- Skeleton of a pushbutton cabinet lock. Datum: x from mid-width, y from mid-length, z up from the cover's floor, in mm.
- Sits in a folded cover, 100 long and 20.8 wide inside. A trim plate lies above at z 24.7.
- Five flat stems, 2.8 x 1, slide vertically at x 0.3, y 44, 30.5, 17, 3.5 and −10. Their buttons land on the top.
- Shafts along y, at (x, z): fixed 3 mm idler axle (3.9, 14.4); timing shaft on a 3 mm pin and a 3.2 journal (3.9, 5.4); sliding code shaft, 4 and 3 mm thick (−4.8, 12.1). Their gears fill y −22 to 46.
- The knob's cam turns about z at y −33.5: hub 7.4, shaft 6, vane radius 8.4. Stop it 90 degrees one way and 70 the other, under 1.4 N m.
- End blocks offer seats at z 6.9, with M3 screws at y ±53.7.
- A reset arm, 7.6 x 2, sits on the timing shaft's end at y −25.1 to −29.6. Stop it 6 degrees one way from home and 106 the other.
- The cam's return spring has legs that pinch a rib of the frame, x −2.9 to −0.6, from y −41 outward.
- Seven M2 screws hold the gears' springs under the roof: at x −7.7, y 36.7, 23.2, 9.7, −3.8 and −17.3, and at x 6.2, y 13.95 and 18.95. The code shaft's 3 mm ball clicks into the roof at x −4.8, y 43.6 and 41.2.
- A 1.5 mm slide runs along y at x −8.65. Its tails, up to z 2.8, pass through the far wall and the gears' near wall; between these it rises to z 13.3. The cam's pawl reaches under that near wall, up to z 2.3.
- 50,000 a year.

Bearings, stem guides and stops all have to hold their places to each other, so I make them one zinc die casting. A folded steel frame would need each of them added.

The shape is a roof 3.3 mm thick with two end walls and a partition between gears and cam. Both bays are open below, so their cores pull straight down, with 1.2 degrees of draft. The tool parts under the screw tabs, and the outside drafts 1 degree each way from there.

The shaft holes are drilled from both ends in one jig, which keeps the gear centres true. The idler axle slides through the far wall at 3.03 mm and is pressed into the partition at 2.97. The stem slots are 2.95 x 1.2 mm and leave 0.15 and 0.2 mm of play.

The cam's stops hang from the roof as cast ribs. The one for the 90 degree end also joins the end wall. A boss under the roof carries the cam's hub.

CAD program (FreeCAD, mm):

```python
"""Frame. x and y are the brief's; z is 14.6 more, so the cover's floor lies at FLOOR_Z.
The cam's heights (CAM_H, LOW_T, VANE_Z, VANE_TOP) count from that floor."""

import FreeCAD as App
import Part
from FreeCAD import Vector
from math import cos, radians, sin, tan

PITCH = 13.5
KEY_Y = [44 - PITCH * i for i in range(5)]
KNOB_Y = -33.5
DRAFT, CORE_DRAFT = 1, 1.2
BACK_Z = 14
DOOR_Z = 17.5
TAB_Y, TAB_Z, TAB_W, TAB_T = 53.7, 21.5, 6, 3  # screw tabs of the frame
DOOR_T = 22
DOOR_GRIP = 0.2
TRIM_Z = DOOR_Z + DOOR_T - DOOR_GRIP
CHAMBER_L = 100
COVER_T = 0.6
FLOOR_Z = BACK_Z + COVER_T
FRAME_W, ROOF_Z = 20.6, 36
GEAR_BAY, CAM_BAY = (-22.1, 46.1), (-47.3, -25)  # y under the roof
BEARING_D, BEARING_Z = 9.8, 31.6  # boss round the control cam's hub
MODULE = 0.5
TEETH = 18
STEP = 360 / TEETH
CENTRES = MODULE * TEETH
CODE_X, TIMING_Z, MESH_ANGLE = -4.8, 20, 15
IDLER_X, IDLER_Z = CODE_X + CENTRES * cos(radians(MESH_ANGLE)), TIMING_Z + CENTRES
CODE_Z = IDLER_Z - CENTRES * sin(radians(MESH_ANGLE))
AXLE_D = 3
BORE_D = 3.1
CODE_Y = -3
IDLER_Y = -1.5
IDLER_L = PITCH - 0.05
HUB_L = 3.5
ARM_Y = -25.1
ARM_R = 2.8
ARM_T = 2
ARM_HOME = 165
ARM_OVERRUN = 6
ARM_JOURNAL = 3.2
ARM_SWING = 5 * STEP + ARM_OVERRUN
ARM_REACH = ARM_R * sin(radians(ARM_HOME)) + ARM_T / 2  # above and below the timing shaft's axis, at home
STEM_T = 1
STEM_LEFT = -1.1
STEM_RIGHT = 1.7
STEM_PLAY = 0.15
COMB_X = -5.6
SPINE_W = 4.2
FINGER_Y = -7.3
COMB_SCREWS = [(COMB_X - SPINE_W / 2, y + FINGER_Y) for y in KEY_Y]
LEAF_W = 10
LEAF_X = 4
LEAF_Y = KEY_Y[2] + FINGER_Y + PITCH / 2
LEAF_SCREWS = [(LEAF_X + 2.2, LEAF_Y + side * LEAF_W / 4) for side in (-1, 1)]
SLIDE_X = -7.9
SLIDE_T = 1.5
TAIL_Z = 17.4
SHIFT = 2.4
CHANGE_W = 5
CHANGE_Y = KEY_Y[0] + CODE_Y + 0.1 + CHANGE_W / 2
CODE_HEAD_D = 4
CLICK_HOLE = 1.7
CLEAR = 70
CAM_HUB = 7.4
CAM_H = 18.6
LOW_T = 2.4
VANE_R = 8.4
VANE_ANGLE = 29
VANE_ROOT = (6, 8)
VANE_TOP = 10.4
VANE_Z = TIMING_Z - FLOOR_Z + ARM_REACH + 0.03  # the reset arm dwells on this land
PEG_X = (-3, -0.6)
RIB_Y = -7.45
SHAFT_D = 6


def polar(r, angle):
    return r * cos(radians(angle)), r * sin(radians(angle))


def between(x0, x1, y0, y1):
    return [(x0, y0), (x1, y0), (x1, y1), (x0, y1)]


def polygon(points):
    return Part.makePolygon(points + points[:1])


def bore(at, along, d, depth):
    """A hole of the given depth from a point; the tool starts 1 mm outside the drafted wall."""
    axis = Vector(*along)
    return Part.makeCylinder(d / 2, depth + 1, Vector(*at) - axis, axis)


END_WALL, TO_PARTITION = 4, CHAMBER_L / 2 + GEAR_BAY[0] + 1  # the partition is drilled through the near wall
FRAME_REAMED = [
    ((IDLER_X, CHAMBER_L / 2, IDLER_Z), (0, -1, 0), AXLE_D + 0.03, END_WALL),  # the idler axle slides in here
    ((IDLER_X, -CHAMBER_L / 2, IDLER_Z), (0, 1, 0), AXLE_D - 0.03, TO_PARTITION),  # and is pressed into the partition
    ((IDLER_X, CHAMBER_L / 2, TIMING_Z), (0, -1, 0), AXLE_D - 0.03, END_WALL),  # pivot pin, pressed
]
FRAME_DRILLED = [
    ((IDLER_X, -CHAMBER_L / 2, TIMING_Z), (0, 1, 0), ARM_JOURNAL + 0.1, TO_PARTITION),  # reset arm
    ((CODE_X, CHAMBER_L / 2, CODE_Z), (0, -1, 0), CODE_HEAD_D + 0.1, END_WALL),  # head of the code shaft
    ((CODE_X, -CHAMBER_L / 2, CODE_Z), (0, 1, 0), BORE_D, TO_PARTITION),  # its tip
    ((0, KNOB_Y, TRIM_Z), (0, 0, -1), SHAFT_D + 0.1, TRIM_Z - BEARING_Z),  # control shaft
]
FRAME_TAPS = COMB_SCREWS + LEAF_SCREWS  # M2


def frame_lugs():
    """What hangs from the roof: its outline, the height at which that outline holds, and its foot."""
    vane_top, vane_foot, partition = FLOOR_Z + VANE_TOP, FLOOR_Z + VANE_Z, CAM_BAY[1] + 1
    root, tip = (
        Vector(0, KNOB_Y, 0) + Vector(*polar(r, angle + CLEAR), 0) for r, angle in (VANE_ROOT, (VANE_R, VANE_ANGLE))
    )
    inner, outer = (root + (tip - root) * part for part in (0.4, 1.4))
    (arm_x, arm_z), slope = polar(ARM_R, ARM_HOME - ARM_SWING), radians(180 - ARM_HOME - ARM_OVERRUN)
    arm_top = TIMING_Z + ARM_T / 2 / cos(slope) - (arm_x + ARM_T / 2) * tan(slope)
    return [
        (between(PEG_X[0] + 0.1, PEG_X[1], CAM_BAY[0] - 1, KNOB_Y + RIB_Y), vane_top, vane_foot),  # rib: the spring's rest, and the clockwise stop
        ([(inner.x, inner.y), (outer.x, outer.y), (CODE_X - 2.5, outer.y), (CODE_X - 2.5, inner.y)], vane_top, vane_foot),  # counterclockwise stop
        (between(IDLER_X + arm_x + ARM_T / 2, 9, ARM_Y - 1.5, partition), TIMING_Z + arm_z, arm_top),  # both stops of the reset arm
        (between(IDLER_X - 2.8, IDLER_X + 2.8, partition, KEY_Y[4] + IDLER_Y + HUB_L - IDLER_L - 0.1), IDLER_Z, IDLER_Z - 3),  # thrust pad of the idlers
    ]


def lug(corners, z, foot):
    """A drafted lug from its foot to the roof, with the given outline at height z.
    The corners run counterclockwise; each side is cut from a block by a sloping plane."""
    solid = Part.makeBox(FRAME_W, CHAMBER_L, ROOF_Z - foot, Vector(-FRAME_W / 2, -CHAMBER_L / 2, foot))
    reach = 2 * CHAMBER_L
    for (x0, y0), (x1, y1) in zip(corners, corners[1:] + corners[:1]):
        along = Vector(x1 - x0, y1 - y0, 0).normalize()
        outward = Vector(along.y, -along.x, 0)
        start, end = Vector(x0, y0, 0) - along * reach, Vector(x0, y0, 0) + along * reach
        low, high = (
            outward * ((h - z) * tan(radians(CORE_DRAFT))) + Vector(0, 0, h) for h in (foot - 1, ROOF_Z + 1)
        )
        side = Part.Face(polygon([start + low, end + low, end + high, start + high]))
        solid = solid.cut(side.extrude(outward * reach))
    return solid


def drafted_block(z0, z1):
    """The outside of the frame between two heights; it is widest at TAB_Z."""
    inset0, inset1 = (abs(z - TAB_Z) * tan(radians(DRAFT)) for z in (z0, z1))
    x0, y0 = FRAME_W / 2 - inset0, CHAMBER_L / 2 - inset0
    x1, y1 = FRAME_W / 2 - inset1, CHAMBER_L / 2 - inset1
    wedge = Part.makeWedge(-x0, z0, -y0, -y1, -x1, x0, z1, y0, y1, x1)
    return wedge.rotated(Vector(0, 0, 0), Vector(1, 0, 0), 90)


machined = True

part = drafted_block(TAB_Z, TRIM_Z).fuse(drafted_block(FLOOR_Z, TAB_Z)).removeSplitter()
long_edges = [
    e for e in part.Edges if abs(e.CenterOfMass.z - FLOOR_Z) < 1e-4 and abs(e.CenterOfMass.y) < 1e-4
]
part = part.makeChamfer(0.3, long_edges)  # clears the cover's bends

spread = (ROOF_Z - FLOOR_Z) * tan(radians(CORE_DRAFT))
for y0, y1 in (GEAR_BAY, CAM_BAY):
    bay = [(y0 - spread, FLOOR_Z), (y1 + spread, FLOOR_Z), (y1, ROOF_Z), (y0, ROOF_Z)]
    face = Part.Face(polygon([Vector(-FRAME_W, y, z) for y, z in bay]))
    part = part.cut(face.extrude(Vector(2 * FRAME_W, 0, 0)))

r, near = TAB_W / 2, TAB_Y - 3
slot = Part.Wire([
    Part.Arc(Vector(r, TAB_Y, TAB_Z), Vector(0, TAB_Y + r, TAB_Z), Vector(-r, TAB_Y, TAB_Z)).toShape(),
    Part.LineSegment(Vector(-r, TAB_Y, TAB_Z), Vector(-r, near, TAB_Z)).toShape(),
    Part.Arc(Vector(-r, near, TAB_Z), Vector(0, near - r, TAB_Z), Vector(r, near, TAB_Z)).toShape(),
    Part.LineSegment(Vector(r, near, TAB_Z), Vector(r, TAB_Y, TAB_Z)).toShape(),
])
tab = Part.Face(slot).extrude(Vector(0, 0, TAB_T))
tab = tab.cut(Part.makeBox(FRAME_W, CHAMBER_L / 2 - 1, TAB_T, Vector(-FRAME_W / 2, 0, TAB_Z)))
tab = tab.cut(Part.makeCylinder(1.7, TAB_T, Vector(0, TAB_Y, TAB_Z)))
part = part.fuse(tab).fuse(tab.rotated(Vector(0, 0, 0), Vector(0, 0, 1), 180))

boss_h = ROOF_Z - BEARING_Z
boss = Part.makeCone(
    BEARING_D / 2 - boss_h * tan(radians(CORE_DRAFT)), BEARING_D / 2, boss_h, Vector(0, KNOB_Y, BEARING_Z)
)
part = part.fuse(boss)
for corners, z, foot in frame_lugs():
    part = part.fuse(lug(corners, z, foot))
part = part.removeSplitter()
roof_edges = [
    e
    for e in part.Edges
    if abs(e.CenterOfMass.z - ROOF_Z) < 1e-4 and abs(e.CenterOfMass.x) < FRAME_W / 2 - 0.3
]
part = part.makeFillet(0.3, roof_edges)

slide_w = SLIDE_T + 0.2
part = part.cut(
    Part.makeBox(
        slide_w, 85, TAIL_Z + 0.2 - FLOOR_Z, Vector(SLIDE_X - SLIDE_T / 2 - slide_w / 2, 10 - 85 / 2, FLOOR_Z)
    )
)
# room for the pawl's tip
part = part.cut(
    Part.makeBox(2 + 5.4, GEAR_BAY[0] - CAM_BAY[1], LOW_T + 0.2, Vector(-5.4, CAM_BAY[1], FLOOR_Z))
)
stem_w, stem_t = STEM_RIGHT - STEM_LEFT + STEM_PLAY, STEM_T + 0.2
for y in KEY_Y:
    corner = Vector((STEM_LEFT + STEM_RIGHT) / 2 - stem_w / 2, y - stem_t / 2, ROOF_Z)
    part = part.cut(Part.makeBox(stem_w, stem_t, TRIM_Z - ROOF_Z, corner))
for y in (CHANGE_Y, CHANGE_Y - SHIFT):
    part = part.cut(Part.makeCylinder(CLICK_HOLE / 2, 0.6, Vector(CODE_X, y, ROOF_Z)))
for r0, r1, height in (
    (CAM_HUB / 2 + 0.2, CAM_HUB / 2 + 0.15, FLOOR_Z + CAM_H + 0.3 - BEARING_Z),
    (SHAFT_D / 2 - 0.2, SHAFT_D / 2 - 0.5, TRIM_Z - BEARING_Z),
):
    part = part.cut(Part.makeCone(r0, r1, height, Vector(0, KNOB_Y, BEARING_Z)))

if machined:
    for hole in FRAME_REAMED + FRAME_DRILLED:
        part = part.cut(bore(*hole))
    for x, y in FRAME_TAPS:
        part = part.cut(Part.makeCylinder(1, TRIM_Z - ROOF_Z, Vector(x, y, ROOF_Z)))

result = part
Part.show(result)
```
